This tyre drives a hollow ball from inside by running on its smooth plastic bore. Width is measured outward from the inner edge of the hub's groove.

- The groove is 1.6 mm wide and 6.8 mm across, with two flats 6.4 mm apart. Its flanges are 7.8 mm across, and the outer one is 0.8 mm thick.
- The bore has a radius of 19.5 mm. The axle lies 10.2 mm from its centre, and the groove's inner edge 10.2 mm from its middle plane.
- Contact must be at 0.8 mm, which is 5.9 mm from the axle. The bore slopes 34° there.
- The tyre turns in a recess 13.1 mm across. Its floor is 0.3 mm inside the groove's edge and slopes away near the contact.
- The load is 0.68 N, square to the bore. The hub stalls at 2.7 mN·m.
- It must grip, leave no marks and be fitted without glue.
- 400,000 a year.

Grip on smooth plastic and a glue-free fit both call for a soft rubber. Silicone, pressed in a shut mould, stretches over the flange and springs into the groove. The relaxed seat is 0.2 mm smaller a side than the groove, about 6 % on the round part. Its two flats match the hub's, so the tyre cannot creep round.

A square tread would touch the bore only at one edge, because the bore lies 34° off the axle's direction. The tread is therefore an arc of 6 mm radius, tilted by the same 34°. It touches square at 0.8 mm from the groove's edge. About 2.5 mm of rubber lies between the contact and the groove.

The tyre is 2.4 mm wide. Its outer 0.8 mm opens to 7.8 mm and covers the hub's flange. The tread's edges are rounded by 0.4 mm, which brings the largest diameter to about 12.2 mm relaxed. Stretched into the groove, the tyre grows to about 12.4 mm, which leaves about 0.35 mm to the recess wall.

The part in FreeCAD (millimetres):

```python
"""Tyre. The crowned tread slopes outward and meets the bore at the track."""

import math
import FreeCAD as App
import Part
from FreeCAD import Vector

BORE_R = 19.5
AXLE = Vector(0, 10.2, 0)


def polar(radius, degrees):
    angle = math.radians(degrees)
    return Vector(radius * math.cos(angle), 0, radius * math.sin(angle))


TRACK = 22
RUN_R = math.sqrt(BORE_R**2 - (TRACK / 2) ** 2)  # the circle that a tyre runs on
WHEEL_R = RUN_R - AXLE.y
TYRE_Y, TYRE_W, TYRE_CROWN, TYRE_EDGE = 10.2, 2.4, 6, 0.4
GROOVE_R, GROOVE_W, GROOVE_FLATS, FLANGE_R = 3.4, 1.6, 6.4, 3.9
STRETCH = 0.2  # the tyre's bore is this much under the groove, a side


def groove(height, less=0):
    """The tyre's seat; its two flats carry the torque."""
    width, depth = GROOVE_FLATS - 2 * less, 3 * GROOVE_R
    flats = Part.makeBox(width, depth, height, Vector(-width / 2, -depth / 2, 0))
    return Part.makeCylinder(GROOVE_R - less, height).common(flats)


slope = math.degrees(math.asin(TRACK / 2 / BORE_R))
centre = Vector(WHEEL_R, 0, TRACK / 2 - TYRE_Y) - polar(TYRE_CROWN, slope)

# The rounded edges touch the crown at these angles
edge_r = TYRE_CROWN - TYRE_EDGE
low_angle = math.degrees(math.asin((TYRE_EDGE - centre.z) / edge_r))
high_angle = math.degrees(math.asin((TYRE_W - TYRE_EDGE - centre.z) / edge_r))
low = centre + polar(edge_r, low_angle)
high = centre + polar(edge_r, high_angle)

inner_low = Vector(GROOVE_R / 2, 0, 0)
inner_high = Vector(GROOVE_R / 2, 0, TYRE_W)
low_start = Vector(low.x, 0, 0)
low_end = centre + polar(TYRE_CROWN, low_angle)
high_start = centre + polar(TYRE_CROWN, high_angle)
high_end = Vector(high.x, 0, TYRE_W)

section = Part.Wire([
    Part.LineSegment(inner_low, low_start).toShape(),
    Part.Arc(low_start, low + polar(TYRE_EDGE, (low_angle - 90) / 2), low_end).toShape(),
    Part.Arc(low_end, centre + polar(TYRE_CROWN, (low_angle + high_angle) / 2), high_start).toShape(),
    Part.Arc(high_start, high + polar(TYRE_EDGE, (high_angle + 90) / 2), high_end).toShape(),
    Part.LineSegment(high_end, inner_high).toShape(),
    Part.LineSegment(inner_high, inner_low).toShape(),
])
tyre = Part.Face(section).revolve(Vector(0, 0, 0), Vector(0, 0, 1), 360)
tyre = tyre.cut(groove(TYRE_W, STRETCH))
tyre = tyre.cut(Part.makeCylinder(FLANGE_R, TYRE_W, Vector(0, 0, GROOVE_W)))

result = tyre
Part.show(result)
```
